The charging receiver of a drone hangs from a level carbon tube by two hangers, each made of a front and a rear half. Design the rear half. The datum is the tube's axis at the hanger's middle.

The tube is 16 mm outside. A 3 x 20 mm dowel passes through it fore and aft, centred on the datum. The receiver's flat lid lies 29 mm below the axis and has an M3 thread 30 mm behind it. A fan cowl stands on the lid, its side 30 mm inboard of the hanger's middle. The front half follows your holes at the tube, with 0.6 mm between the halves.

The receiver weighs 0.55 kg. A hard landing makes that 16 N, shared by four feet. The gap below the receiver matters, so it must not swing. 40 a year, for outdoor use.

Each foot carries 4 N, so the part can be slim: 12 mm wide and 12 mm deep, with 4 mm behind the tube. A 5 mm foot runs back along the lid to its thread. Its bending at the root is 4 N x 18 mm = 72 N mm, or about 1.4 MPa in a 12 x 5 mm section.

Swinging is the real risk, since the receiver hangs from a round tube. The dowel stops it: a 3.3 mm seat, which reaches 10.3 mm from the axis, takes the 2 mm of dowel that stands out of the tube and keys the hanger, and 1.7 mm of nylon closes the seat behind.

Above and below the tube, at ±11.5 mm, 2.3 mm holes take thread-forming screws from the front half, so there are no nuts to reach behind the tube. It is printed in PA12 powder with the split face level.

CAD program (CadQuery, mm):

```python
"""Hanger rear. The origin is the datum; x runs along the tube, y is up and z points to the rear."""

import cadquery as cq

M3_CLEAR = 3.4
PILOT_HOLE = 2.3
SMALL_DOWEL = (3, 20)
PRINT_PLAY = 0.3
SMALL_TUBE = 16
SLIT = 0.6  # between the halves of every clamp
SMALL_BOLTS = 23
BRACE_Z = 155
PAD_TOP, CHARGE_GAP = 42, 20
RX_Z = PAD_TOP + CHARGE_GAP
RX = (124, 112, 59)
RX_LID_T = 5
RX_TOP = RX_Z + RX[2] + RX_LID_T
HANGER_W = 12
HANGER_T = 12
HANGER_FOOT_Y = 30
HANGER_FOOT_T = 5
HANGER_BOLTS = [(0, s * SMALL_BOLTS / 2) for s in (-1, 1)]


def dowel_seat(dowel):
    """The room that a pair of clamp halves leaves for a dowel through their tube."""
    return (
        cq.Workplane("XY")
        .circle((dowel[0] + PRINT_PLAY) / 2)
        .extrude(dowel[1] / 2 + PRINT_PLAY, both=True)
    )


hole = PILOT_HOLE

drop = BRACE_Z - RX_TOP
hanger = (
    cq.Workplane("YZ")
    .polyline([
        (16, SLIT / 2),
        (16, HANGER_T),
        (HANGER_FOOT_T - drop, HANGER_T),
        (HANGER_FOOT_T - drop, HANGER_FOOT_Y + 6),
        (-drop, HANGER_FOOT_Y + 6),
        (-drop, SLIT / 2),
    ])
    .close()
    .extrude(HANGER_W / 2, both=True)
    .cut(cq.Workplane("YZ").circle(SMALL_TUBE / 2).extrude(HANGER_W, both=True))
    .cut(dowel_seat(SMALL_DOWEL))
    .cut(cq.Workplane("XY").pushPoints(HANGER_BOLTS).circle(hole / 2).extrude(2 * HANGER_T))
    .cut(
        cq.Workplane("XZ", origin=(0, -drop, HANGER_FOOT_Y))
        .circle(M3_CLEAR / 2)
        .extrude(3 * HANGER_FOOT_T / 2, both=True)
    )
)

result = hanger
```
